- One layer of one tooth in a servo motor's stator. Twelve equal teeth close to a ring after each has been wound; the stack is 48 mm long.
- Datum: motor axis, x along the tooth's middle.
- Outside: an aluminium frame with a bore of 52.98 to 53.00 mm, shrunk over the ring. It must still grip when both are 100 K above room temperature.
- Inside: a rotor of 30.2 mm diameter with eight poles, up to 4500 rpm.
- Winding: 52 turns of 0.54 mm wire round the tooth, over 0.2 mm insulation.
- End insulators locate with 0.9 mm square pegs at x = 16.6 and 23.7.
- Neighbouring teeth must align with each other and be joined at the back; a fixture has to find the ring's angle.
- Peak torque 3.8 N m, about 20 N on each tooth.
- 34.2 million a year.

At 34 million sheets a year only a progressive die makes sense, and it can stack them as well. Two half-sheared pegs, 1 mm across and 0.25 mm high, clinch each sheet to the next. The steel is 0.5 mm M400-50A; eight poles at 4500 rpm mean 300 Hz.

The tooth is 4.2 mm wide and its shoe 6.6 mm, which leaves 1.5 mm between shoes at the 31 mm bore. The running gap is 0.4 mm. The yoke starts at x = 23.3.

One side carries a tongue 1.2 mm wide and 0.5 mm high, the other its groove, so the teeth find each other as the ring closes. Small nicks at the back corners take the weld below the surface.

The ring measures 53.09 mm, about 0.1 mm over the frame's bore. Aluminium outgrows steel by 0.06 mm over 100 K, so some grip remains. A 1 mm notch in the back serves the fixture.

CAD program (FreeCAD, mm):

```python
"""Stator lamination."""

import math
import FreeCAD as App
import Part
from FreeCAD import Vector

TEETH = 12
SHEET = 0.5
STATOR_D = 53
STATOR_BORE = 31
SHRINK = 0.09  # the frame goes on at 180 C; at 80 K rise 0.04 of this is left, which holds 80 N m
TOOTH_W, YOKE_X, SHOE_X, SHOE_SLOPE, SHOE_W, SLOT_CORNER = 4.2, 23.3, 16.8, 53, 6.6, 0.6
TONGUE_W, TONGUE_H, TONGUE_SLOPE, TONGUE_AT, WELD_GROOVE, BACK_NOTCH = 1.2, 0.5, 60, 25.1, 0.5, (0.5, 1)
LOCK_D, LOCK_H, TOOTH_LOCKS = 1, 0.25, [(18.7, 0), (21.6, 0)]  # half-sheared pegs, which the die clinches into the next sheet
PEG_SPOTS = [(16.6, 0), (23.7, 0)]
PEG_HOLE = 1
UP = Vector(0, 0, 1)


def polar(r, angle):
    return r * math.cos(math.radians(angle)), r * math.sin(math.radians(angle))


def lean(depth, angle):
    return depth * math.tan(math.radians(angle))


def figure(points):
    """A closed outline, one sheet thick."""
    corners = [Vector(x, y, 0) for x, y in points]
    return Part.Face(Part.makePolygon(corners + corners[:1])).extrude(UP * SHEET)


def stator_sheet():
    """Tooth, shoe and a twelfth of the yoke, with a tongue on one side, its groove on the other, and room for the weld at both."""
    half, r = 180 / TEETH, (STATOR_D + SHRINK) / 2
    shoe = (SHOE_X - (SHOE_W - TOOTH_W) / 2 / math.tan(math.radians(SHOE_SLOPE)), SHOE_W / 2)
    side = [(STATOR_BORE / 2 - 1, SHOE_W / 2), shoe, (SHOE_X, TOOTH_W / 2), (YOKE_X, TOOTH_W / 2), (YOKE_X, lean(YOKE_X, half)), polar(STATOR_D, half)]
    sheet = figure(side + [(x, -y) for x, y in reversed(side)])
    slot_corners = [
        e for e in sheet.Edges
        if abs(e.CenterOfMass.z - SHEET / 2) < 1e-5 and abs(abs(e.CenterOfMass.y) - TOOTH_W / 2) < 1e-5
    ]
    sheet = sheet.makeFillet(SLOT_CORNER, slot_corners)

    # ring with its seams on the far side from the tooth
    ring = Part.makeCylinder(r, SHEET).cut(Part.makeCylinder(STATOR_BORE / 2, SHEET))
    sheet = sheet.common(ring.rotated(Vector(0, 0, 0), UP, 180))

    top = TONGUE_W / 2 - TONGUE_H / math.tan(math.radians(TONGUE_SLOPE))
    tongue = figure([
        (TONGUE_AT - TONGUE_W / 2, 0),
        (TONGUE_AT + TONGUE_W / 2, 0),
        (TONGUE_AT + top, TONGUE_H),
        (TONGUE_AT - top, TONGUE_H),
    ])
    sheet = sheet.fuse(tongue.rotated(Vector(0, 0, 0), UP, half))
    cuts = [tongue.rotated(Vector(0, 0, 0), UP, -half)]

    d = WELD_GROOVE / math.sqrt(2)
    groove = figure([(r - d, 0), (r, -d), (r + d, 0), (r, d)])
    cuts += [groove.rotated(Vector(0, 0, 0), UP, angle) for angle in (-half, half)]

    # for the fixture that clocks the core to the frame
    cuts.append(Part.makeBox(2 * BACK_NOTCH[0], BACK_NOTCH[1], SHEET, Vector(r - BACK_NOTCH[0], -BACK_NOTCH[1] / 2, 0)))
    for x, y in PEG_SPOTS:
        cuts.append(Part.makeBox(PEG_HOLE, PEG_HOLE, SHEET, Vector(x - PEG_HOLE / 2, y - PEG_HOLE / 2, 0)))
    return sheet.cut(cuts).removeSplitter()


part = stator_sheet()
locks = TOOTH_LOCKS
last = False

for x, y in locks:
    part = part.cut(Part.makeCylinder(LOCK_D / 2, SHEET if last else LOCK_H, Vector(x, y, 0)))
    if not last:
        part = part.fuse(Part.makeCylinder(LOCK_D / 2, LOCK_H, Vector(x, y, SHEET)))

result = part.removeSplitter()
Part.show(result)
```
